The long root link of a robotic thumb holds two drives: one bends the next joint, the other swings this link about its base.

Datum: the next joint's axis; x toward the tip, z toward the gripping side.

- Next link: fork 11.6 mm wide inside, 2 mm pin at (0, 0). When straight, its bulkhead stops on this link 6 mm ahead of the pin. The drive's 2.6 mm rod eye works between the hinge's two supports.
- Its motor: 14 mm across, pinned at (-24.8, 2); wires pass beneath.
- Base hinge: 2 mm pin at (-77.3, -4.2), in a carrier 10.6 mm wide with a stop shoulder 3.3 mm from the pin. The link swings 60 degrees; when it is fully open, the shoulder leans 5.5 degrees from z, its gripping side toward the tip.
- Base drive: 12 mm across, rod pinned at (-13.3, 17.5), up to 170 N. Its rear pin sits on the carrier, at (-85.5, 2.1) when the link is fully open and (-75.9, 6.1) when it is closed.
- Both hinges run in pressed bushes, 3.5 mm outside, 3 mm long.
- A soft boot grips round the link about 8 mm behind the joint, with a lip 1.5 mm wide.
- Load: 6 N, 56 mm ahead of the joint.
- Width 26 mm at most.
- 300 a year.

Both drives have to go in and come out, so the link is a channel open toward the gripping side. Its bay is 14.2 mm wide, which centres the motor. A duct 10 mm wide and 3 mm deep in the floor takes the wires under it.

The channel is 21 mm wide, with walls of 3.4 mm. They rise into two ears that hold the base drive's pin. There the width falls to 18 mm and each ear is 1.9 mm thick; 170 N gives 170 / (2 x 2 x 1.9) = 22 MPa on the holes. This pin stands at z = 17.8, which is 0.3 mm above the 17.5 asked for. At 17.5, with the link 4 degrees short of fully open and the next joint bent 45 degrees, the mouth of the base drive's barrel would run 0.06 mm into the motor's case; at 17.8 a gap of almost 0.2 mm is left. The lead engineer is asked to change the 17.5 to match.

At the base the walls become a fork, 10.8 mm inside, with 3 mm cheeks as long as their bushes. Its heels meet the carrier's shoulder when the thumb is open. At the front two 3 mm lugs stand 5.4 mm apart, with room for the rod eye between them.

The head is grooved about 0.7 mm deep on its flanks and back for the boot's lip. Aluminium 7075-T6 is milled, and the pin holes are reamed in line in a jig.

The part in build123d (millimetres):

```python
"""Metacarpal. Its origin is the thumb's middle hinge. The heels of its base fork stop on the carrier when the thumb is open."""

import math
from bisect import bisect
from itertools import accumulate
from build123d import *

PIN_D = 2
BUSH_D, BUSH_L = 3.5, 3  # ISO 3547 wrapped bush
LUG_R = 3
SIDE_PLAY = 0.1
POCKET_R = 1.6
CRANK = (3.5, 5)  # the drive pin stands this far ahead of and above a finger hinge
FINGER_W = 16.8
SLOT_W = 5.4  # between the two lugs of a phalanx
LUGS_W = SLOT_W + 2 * BUSH_L
BULKHEAD_X = 6
HEEL_X = 1.8
CHEEK_ROOM = 7.7
RIM_LOW = 1
BAY_W, BAY_FLOOR = 14.2, -3.2  # the bay's walls centre the motor on its pin
DUCT_W, DUCT_FLOOR = 10, -6.2  # wire way under the motor
PIVOT_Z = 2  # a stepper's rear pin above the hinge line
STEPPER_L = 28.5  # pin to pin, finger straight
TANG_R = 2.3
THUMB_RISE = 32.5
BASE_RANGE = (-52, 8)
HORN_W, HORN_STEP = 10.6, 3.3  # the base carrier's width, and how far its stop shoulder lies from the hinge
META_BASE, META_EYE, META_EARS = (-77.3, -4.2), (-13.3, 17.8), (18, 13.6)  # from the thumb's middle hinge, the eye high enough to keep the base drive's barrel off the motor; the width of the eye's ears, and the z at which they begin
META_W, THUMB_ROOM = 21, 6.9
NECK_X = -8
NECK_TILT = 4
BEAD_W, BEAD_SEAT = 1.5, (23.2, -9.2)  # the lip of the boot's neck, and the width and back of its groove
ROLL_X, ROLL_R, ROLL_DEPTH = 2.8, 1.7, 0.5  # the groove that sets off the roll on the back of each thumb joint
HEAD_ROWS = [(-14, -12.5, 12.5, -10, 13.5, 2.7, 2), (-5, -12.2, 12.2, -9.8, 13, 2.7, 2), (7, -11.2, 11.2, -8.8, 12, 2.7, 2)]


def outline(*points):
    """A face through (x, y) or (x, y, corner radius)."""
    spots, edges, ends = [Vector(*p[:2]) for p in points], [], []
    for k, p in enumerate(points):
        at = spots[k]
        a, b = (spots[k - 1] - at).normalized(), (spots[(k + 1) % len(spots)] - at).normalized()
        if len(p) == 2:
            ends.append((at, None, at))
            continue
        half = math.acos(a.dot(b)) / 2
        ends.append((at + a * (p[2] / math.tan(half)), at + (a + b).normalized() * (p[2] / math.sin(half) - p[2]), at + b * (p[2] / math.tan(half))))
    for k, (first, middle, last) in enumerate(ends):
        if (first - ends[k - 1][2]).length > 1e-6:
            edges.append(Edge.make_line(ends[k - 1][2], first))
        if middle is not None:
            edges.append(Edge.make_three_point_arc(first, middle, last))
    face = Face(Wire(edges))
    return face if face.normal_at().Z > 0 else -face


def oblong(x0, x1, y0, y1, r=0):
    return outline(*[(x, y, r)[:3 if r else 2] for x, y in ((x0, y0), (x1, y0), (x1, y1), (x0, y1))])


def swung(spot, angle, about=(0, 0)):
    """Where spot lies from about, once it is turned by angle."""
    return tuple(Vector(spot).rotate(Axis.Z, angle) + Vector(about))[:2]


def disc(x, y, d):
    return Face(Wire.make_circle(d / 2, Plane((x, y, 0))))


def along_x(face, x0, x1, mode=Mode.ADD):
    """Extrudes a (y, z) sketch."""
    return extrude(face.moved(Plane.YZ.offset(x0).location), x1 - x0, dir=(1, 0, 0), mode=mode)


def along_y(face, y0, y1, mode=Mode.ADD):
    """Extrudes an (x, z) sketch."""
    return extrude(face.moved(Plane.XZ.offset(-y0).location), y1 - y0, dir=(0, 1, 0), mode=mode)


def along_z(face, z0, z1, mode=Mode.ADD):
    """Extrudes an (x, y) sketch."""
    return extrude(face.moved(Pos(0, 0, z0)), z1 - z0, dir=(0, 0, 1), mode=mode)


def cross_holes(d, *spots):
    for x, z in spots:
        along_y(disc(x, z, d), -20, 20, Mode.SUBTRACT)


def both_sides(face, width):
    """Cuts an (x, z) sketch from each side, and leaves width standing."""
    along_y(face, width / 2, 20, Mode.SUBTRACT)
    along_y(face, -20, -width / 2, Mode.SUBTRACT)


def section(x, y0, y1, z0, z1, n_above, n_below, mid):
    """The outline across x: y0 to y1 wide at height mid, z0 to z1 high. n: 2 an ellipse, 6 nearly square."""
    y, half, edges, count = (y0 + y1) / 2, (y1 - y0) / 2, [], 24 if y1 - y0 > 50 else 12
    for high, power in ((z1 - mid, n_above), (z0 - mid, n_below)):
        turns = [k * math.pi / 400 for k in range(401)]
        rise = [abs(math.sin(t)) ** (2 / power) if 0 < k < 400 else 0 for k, t in enumerate(turns)]
        fine = [(x, y + half * math.copysign(abs(math.cos(t)) ** (2 / power), math.cos(t)), mid + high * r) for t, r in zip(turns, rise)]
        run = [0, *accumulate(math.dist(a, b) for a, b in zip(fine, fine[1:]))]
        spots = [(bisect(run, s := run[-1] * k / count) - 1, s) for k in range(1, count)]
        points = [Vector(fine[0]), *(Vector(fine[i]) + (Vector(fine[i + 1]) - Vector(fine[i])) * ((s - run[i]) / (run[i + 1] - run[i])) for i, s in spots), Vector(fine[-1])]
        ways = [Vector(0, 0, math.copysign(run[-1] / count, way * high)) for way in (1, -1)]
        edges.append(Edge.make_spline(points, ways, parameters=list(range(count + 1)), scale=False))
    return Wire(edges)


def even(rows, count=20):
    """Rows at even steps, on curves that pass through the given ones and never overshoot them."""
    steps = [math.hypot(b[0] - a[0], max(abs(v - u) for u, v in zip(a[1:5], b[1:5]))) for a, b in zip(rows, rows[1:])]
    rates = [[(v - u) / h for u, v in zip(a, b)] for a, b, h in zip(rows, rows[1:], steps)]
    slopes = [rates[0], *([2 * p * q / (p + q) if p * q > 0 else 0 for p, q in zip(a, b)] for a, b in zip(rates, rates[1:])), rates[-1]]
    out = []
    for i in range(count):
        s, k = i * sum(steps) / (count - 1), 0
        while k < len(steps) - 1 and s > steps[k]:
            s, k = s - steps[k], k + 1
        t, h = s / steps[k], steps[k]
        out.append([(1 + 2 * t) * (1 - t) ** 2 * a + t * (1 - t) ** 2 * h * p + t * t * (3 - 2 * t) * b + t * t * (t - 1) * h * q for a, b, p, q in zip(rows[k], rows[k + 1], slopes[k], slopes[k + 1])])
    return out


def body(rows, wall=0.0, ends=(0, 0)):
    """A smooth solid along x through rows (x, y0, y1, z0, z1, n, mid). With wall: the room inside it, whose ends move in by ends."""
    rows = [(*r[:5], *(r[5] if isinstance(r[5], tuple) else (r[5], r[5])), r[6]) for r in rows]
    if wall:
        near = [(rows[max(k - 1, 0)], rows[min(k + 1, len(rows) - 1)]) for k in range(len(rows))]
        rows = [(r[0], *(r[i] + wall * math.hypot(1, (b[i] - a[i]) / (b[0] - a[0])) * (1 if i % 2 else -1) for i in range(1, 5)), *r[5:]) for r, (a, b) in zip(rows, near)]
    rows = [(rows[0][0] + ends[0], *rows[0][1:]), *rows[1:-1], (rows[-1][0] - ends[1], *rows[-1][1:])]
    return Solid.make_loft([section(*r) for r in even(rows)])


def pivot_x(hinge_x):
    """Where the rear pin of the stepper that works the hinge at hinge_x lies."""
    return hinge_x + CRANK[0] - math.sqrt(STEPPER_L ** 2 - (CRANK[1] - PIVOT_Z) ** 2)


def lug_profile(x):
    """Side view of the lugs at x, with the prongs behind them on which the next link stops when straight."""
    stop = x + BULKHEAD_X - 0.05
    return [(x - 4, -14), (stop, -7.4, 1.5), (stop, -3.6, 1), (x + LUG_R, -3.6, POCKET_R), (x + LUG_R, LUG_R, LUG_R - 0.05), (x - 1.24, LUG_R, LUG_R - 0.05), (x - 3.24, RIM_LOW, POCKET_R)]


def cut_lugs(x, closed=False):
    """Room for the next link's cheeks and for the screw, and the seats of the bushes."""
    under = [(x + 12, -14), (x + HEEL_X - 0.3, -14), (x + HEEL_X - 0.3, -3.5, 1.3)] if closed else [(x + 12, -3.5)]
    wall = x - (THUMB_ROOM if closed else CHEEK_ROOM)
    both_sides(outline(*under, (x - 1.95, -3.5, 3.5), (wall, 3.2, POCKET_R), (wall, 20), (x + 12, 20)), LUGS_W)
    flank = [(x + LUG_R, 20)] if closed else [(x - 4.5, 20), (x - 4.5, FINGER_W / 2), (x + 0.8, LUGS_W / 2, POCKET_R)]
    for side in (1, -1):
        taper = [*flank, (x + LUG_R, LUGS_W / 2), (x + BULKHEAD_X + 0.3, 3.9), (x + 12, 3.9), (x + 12, 20)]
        along_z(outline(*[(p[0], side * p[1], *p[2:]) for p in taper]), -20, 20, Mode.SUBTRACT)
    along_z(oblong(x - 10, x + 12, -SLOT_W / 2, SLOT_W / 2), DUCT_FLOOR, 25, Mode.SUBTRACT)
    if not closed:
        along_z(oblong(x + 0.5, x + 12, -SLOT_W / 2, SLOT_W / 2, POCKET_R), -20, 0, Mode.SUBTRACT)
    cross_holes(BUSH_D, (x, 0))


def cut_bay(start, x, r=POCKET_R):
    """The stepper's bay behind the hinge at x, the wire duct under it and the holes of its rear pin."""
    along_z(oblong(start, x - max(9.8 - r, 7.7), -BAY_W / 2, BAY_W / 2, r), BAY_FLOOR, 25, Mode.SUBTRACT)
    along_z(oblong(start, x - 8.5 + r, -DUCT_W / 2, DUCT_W / 2, r), DUCT_FLOOR, 25, Mode.SUBTRACT)
    cross_holes(PIN_D, (pivot_x(x), PIVOT_Z))


def cut_roll(x, back):
    along_y(disc(x + ROLL_X, back + ROLL_DEPTH - ROLL_R, 2 * ROLL_R), -20, 20, Mode.SUBTRACT)


def neck_spot(z, back=0.0):
    """x and z on the metacarpal of a place that lies back behind the end face of the boot."""
    return swung((-back, z), NECK_TILT, (NECK_X, 0))


def metacarpal_head():
    """The head, grooved on its flanks and back for the lip of the boot."""
    x = neck_spot(BEAD_SEAT[1], BEAD_W / 2)[0]
    with BuildPart() as part:
        add(body(HEAD_ROWS))
        both_sides(outline(neck_spot(-20), neck_spot(20), neck_spot(20, BEAD_W), neck_spot(-20, BEAD_W)), BEAD_SEAT[0])
        along_y(oblong(x - BEAD_W / 2, x + BEAD_W / 2, -20, BEAD_SEAT[1]), -20, 20, Mode.SUBTRACT)
    return part.part


(x, z), (eye_x, eye_z), gap, head = META_BASE, META_EYE, HORN_W / 2 + SIDE_PLAY, metacarpal_head()
heel = [(*swung((0.02 - HORN_STEP, v), THUMB_RISE - BASE_RANGE[0] - 90, META_BASE), *r) for v, *r in ((-1,), (-3.2, 1))]
flank = [(x - 5, gap + BUSH_L), (x + 7, gap + BUSH_L, 8), (x + 16, META_W / 2 + 0.5), (5, META_W / 2 + 0.5)]
with BuildPart() as channel:
    along_x(oblong(-META_W / 2, META_W / 2, -8, 40, 3), x - 5, 0)
    along_y(outline(*heel, (x + 12, -9), (eye_x + TANG_R, -9), (eye_x + TANG_R, eye_z + TANG_R, 2.2), (eye_x - 2, eye_z + TANG_R, 2.2), (-28, 7, 8), (x - 2.7, z + 2.7, 2.9)), -20, 20, Mode.INTERSECT)
    along_z(outline(*flank, *[(u, -v, *r) for u, v, *r in flank[::-1]]), -20, 40, Mode.INTERSECT)
    both_sides(oblong(-40, 0, META_EARS[1], 40), META_EARS[0])
with BuildPart() as part:
    add(head)
    along_y(outline((-12, -14), *lug_profile(0), (-THUMB_ROOM, RIM_LOW, POCKET_R), (-THUMB_ROOM, 8.4), (-12, 15)), -20, 20, Mode.INTERSECT)
    add(channel.part)
    cut_lugs(0, True)
    cut_roll(0, HEAD_ROWS[-1][3])
    cut_bay(x + 13, 0, 2.6)
    along_z(oblong(x, x + 20, -DUCT_W / 2, DUCT_W / 2), DUCT_FLOOR, 25, Mode.SUBTRACT)
    along_z(oblong(x - 10, x + 8, -gap, gap, 2.6), -20, 25, Mode.SUBTRACT)
    cross_holes(PIN_D, META_EYE)
    cross_holes(BUSH_D, META_BASE)

result = part.part
```
